- Job: spine of a camping stove burner. It mixes fuel vapour with air and carries all other pieces. Heights are from the bowl's seat, up positive.
- Bowl: 0.6 mm sheet at 0, hole 13.2 mm with a flat 5.55 mm from the axis, on the fuel inlet's side.
- Cap: underside of its top at 17.8. An M5 x 10 screw, head seated at 18.8, pulls with 250 N.
- Flame rings: from 2.8 to 8.8, tabs on a 13.3 mm circle. Gas must come out inside them.
- Leg eyes, 16.3 mm inside: from -0.2 to -10.6 and from -22.0 to -32.4, up to 23 N sideways each.
- Elbow: 10.8 mm across, top face at -23.5, underside at -37.5. A 3.2 mm tube enters its side at -34.3. It goes in from below.
- Jet on the elbow: 8.1 mm over corners, tip at -19.
- M12 x 1 stud from below clamps the elbow.
- 50,000 a year.

The leg eyes leave 11.4 mm free for air, so a 10 mm hole goes right across at -16.5, level with the jet's tip. Above it an 8 mm throat (50 mm²) leads to four 5 mm ports (79 mm²), which do not choke it.

The piece is turned from 16 mm brass C360 bar, from both ends, then cross-drilled and milled. Brass cuts fast and takes both threads well.

- The 13 mm spigot has a flat at 5.5 mm that stops the bowl from turning.
- It ends at 16.8, 1 mm below the cap, so the screw always clamps the rings.
- The bore steps from 11 to 9 mm at -23.5, and the elbow seats on that shoulder.
- A 3.6 mm slot, open at the foot, lets the elbow slide in with its side tube already fixed.
- The M12 thread is 8.5 mm long.

The part in CadQuery (millimetres):

```python
"""Mixer tube."""

from math import radians, tan
import cadquery as cq

TUBE_D, TUBE_FOOT, TUBE_CHAMFER = 16, -44, 0.4
AIR_D, AIR_Z, AIR_ANGLE = 10, -16.5, -48
THROAT_D, THROAT_TOP = 8, 8
SPIGOT_D, SPIGOT_FLAT = 13, 5.5  # its flat keys the bowl against the legs' push
PORT_D, PORT_Z, PORTS = 5, 5, 4
JET_ROOM_D, ELBOW_BORE_D, ELBOW_TOP = 9, 11, -23.5
FOOT_THREAD = 12
FOOT_THREAD_L = 8.5
SLOT_W = 3.6
INLET_Z = -34.3
SCREW_D = 5
DRILL_POINT, COUNTERSINK = 118, 0.2
SHEET = 0.6
SEAT_Z = 2.2
RING_T = 0.4
WAVY_RINGS = 4
WAVE_H = 0.8
RING_Z = SEAT_Z + SHEET
RING_PITCH = WAVE_H + 2 * RING_T
CAP_Z = RING_Z + WAVY_RINGS * RING_PITCH - RING_T
CAP_H = 10
CAP_T = 1
CAP_GAP = 1  # the screw, snug at 0.25 Nm, clamps rings and bowl and can take them up; the spigot only stops a forced cap
SPIGOT_TOP = CAP_Z + CAP_H - CAP_T - CAP_GAP


def point_depth(d, angle=DRILL_POINT):
    return d / 2 / tan(radians(angle / 2))


def turned(*corners):
    """A round piece from its half section of (radius, z) corners."""
    return cq.Workplane("XZ").polyline(corners).close().revolve(360, (0, 0, 0), (0, 1, 0))


def cross_hole(d, z, angle):
    """A drill right across the tube, turned about its axis."""
    drill = cq.Workplane("YZ", origin=(0, 0, z)).circle(d / 2).extrude(TUBE_D, both=True)
    return drill.rotate((0, 0, 0), (0, 0, 1), angle)


thread_top = TUBE_FOOT + FOOT_THREAD_L
tube = turned(
    (FOOT_THREAD / 2, TUBE_FOOT + COUNTERSINK), (FOOT_THREAD / 2 + COUNTERSINK, TUBE_FOOT),
    (TUBE_D / 2 - TUBE_CHAMFER, TUBE_FOOT), (TUBE_D / 2, TUBE_FOOT + TUBE_CHAMFER),
    (TUBE_D / 2, 0), (SPIGOT_D / 2, 0), (SPIGOT_D / 2, SPIGOT_TOP - TUBE_CHAMFER), (SPIGOT_D / 2 - TUBE_CHAMFER, SPIGOT_TOP),
    (SCREW_D / 2 + COUNTERSINK, SPIGOT_TOP), (SCREW_D / 2, SPIGOT_TOP - COUNTERSINK),
    (SCREW_D / 2, THROAT_TOP + point_depth(THROAT_D - SCREW_D)), (THROAT_D / 2, THROAT_TOP),
    (THROAT_D / 2, AIR_Z + point_depth(JET_ROOM_D - THROAT_D)), (JET_ROOM_D / 2, AIR_Z), (JET_ROOM_D / 2, ELBOW_TOP),
    (ELBOW_BORE_D / 2, ELBOW_TOP), (ELBOW_BORE_D / 2, thread_top), (FOOT_THREAD / 2, thread_top))

tube = tube.cut(cross_hole(AIR_D, AIR_Z, AIR_ANGLE))
for i in range(PORTS // 2):
    tube = tube.cut(cross_hole(PORT_D, PORT_Z, 360 / PORTS * i))

slot = (
    cq.Workplane("YZ", origin=(0, 0, TUBE_FOOT))
    .slot2D(2 * (INLET_Z - TUBE_FOOT) + SLOT_W, SLOT_W, 90)
    .extrude(TUBE_D)
)
flat = (
    cq.Workplane("XY", origin=(SPIGOT_FLAT + TUBE_D / 2, 0, 0))
    .box(TUBE_D, TUBE_D, SPIGOT_TOP, centered=(True, True, False))
)

result = tube.cut(slot).cut(flat)
```
